This part senses an empty grease tank. It hangs under a stirring arm that turns at 21 rpm, and trails behind its pivot. Once a turn a fixed ridge pushes it outward. Grease then drags it back in; without grease it stays out, and its magnet passes over a reed switch.

Depths are below the arm's underside, radii from the shaft's axis.

- Pivot: shoulder screw, 6 mm across and 16 mm long, at radius 42 mm.
- Arm: 4 mm thick, with an arc slot 4.9 mm wide, 12 mm from the pivot. A 4 mm pin in it may swing 73° to 129° from outward.
- Ridge: top at 26 mm, pushing out to radius 47 mm.
- Floor: at 34 mm.
- Switch: top at 33 mm, radius 52.3 mm.
- Magnet: 6 mm across, 5 mm high.

It works in NLGI 2 grease from -20 to 60 °C. We need 2,000 a year.

The magnet has to sit low, near the switch, while the pivot is up at the arm. I therefore join a hub and a long post by a web and mould all three in one piece of PA6-GF30.

The post stands 24 mm from the pivot and is about 10 mm thick at its tip. When the ridge has pushed it out, its centre is at 47 + 5 = 52 mm, on the switch's circle. Dragged fully in, it is almost 20 mm inside that circle.

It ends 31.25 mm below the arm. That overlaps the ridge by about 5 mm and passes 1.75 mm above the switch. The magnet drops in from the top onto a floor 1.5 mm thick, so little plastic separates it from the switch. It is glued there, as the pocket is slightly wider than the magnet and open above.

A 4 mm pin on the web runs in the arm's slot and limits the swing. The hub is 15.5 mm high on a 16 mm shoulder, so tightening the screw can't clamp it.

CAD program (FreeCAD, mm):

```python
"""Level flap. z = 0 is its top, 0.25 below the arm's underside with the play shared evenly; x = 0 is the pivot's axis, not the shaft's.
Grease drags it inward again after the ridge; in an empty tank it stays out, and its magnet passes over the level switch."""

import FreeCAD as App
import Part
from FreeCAD import Vector
from math import radians, tan

DRAFT = 1
PADDLE_T = 4
SHOULDER_L = 16
FLAP_PLAY = 0.25
FLAP_L = 24
FLAP_DROP = 31
FLAP_FLOOR = 1.5
STOP_R = 12
STOP_D = 4


def rod(d, start, end, x=0, draft=0):
    length = abs(end - start)
    return Part.makeCone(d / 2, d / 2 - length * tan(radians(draft)), length,
                         Vector(x, 0, start), Vector(0, 0, end - start))


def web_outline(z):
    """The web's outline at height z, drawn in by the draft."""
    inset = abs(z) * tan(radians(DRAFT))
    x0, x1, y = 1 + inset, FLAP_L - 1 - inset, 1.4 - inset
    return Part.makePolygon([Vector(x0, -y, z), Vector(x1, -y, z), Vector(x1, y, z),
                             Vector(x0, y, z), Vector(x0, -y, z)])


FLAP_W, MAGNET_Z = SHOULDER_L - 2 * FLAP_PLAY, FLAP_FLOOR - FLAP_DROP

flap = rod(11.4, 0, -FLAP_W, draft=DRAFT).multiFuse([
    rod(11.2, 0, -FLAP_DROP, FLAP_L, draft=DRAFT),
    Part.makeLoft([web_outline(0), web_outline(1 - FLAP_W)], True, True),
    rod(STOP_D, 0, 1 - FLAP_W, STOP_R, draft=DRAFT),
    rod(STOP_D, 0, PADDLE_T + FLAP_PLAY, STOP_R, draft=DRAFT),
]).removeSplitter()

flap = flap.cut(rod(6.5, -FLAP_W, 0, draft=0.5))
flap = flap.cut(Part.makeCone(3.08, 3.5, -MAGNET_Z - 5, Vector(FLAP_L, 0, MAGNET_Z + 5)))
flap = flap.cut(Part.makeCone(3.03, 3.08, 5, Vector(FLAP_L, 0, MAGNET_Z)))

result = flap.removeSplitter()
Part.show(result)
```
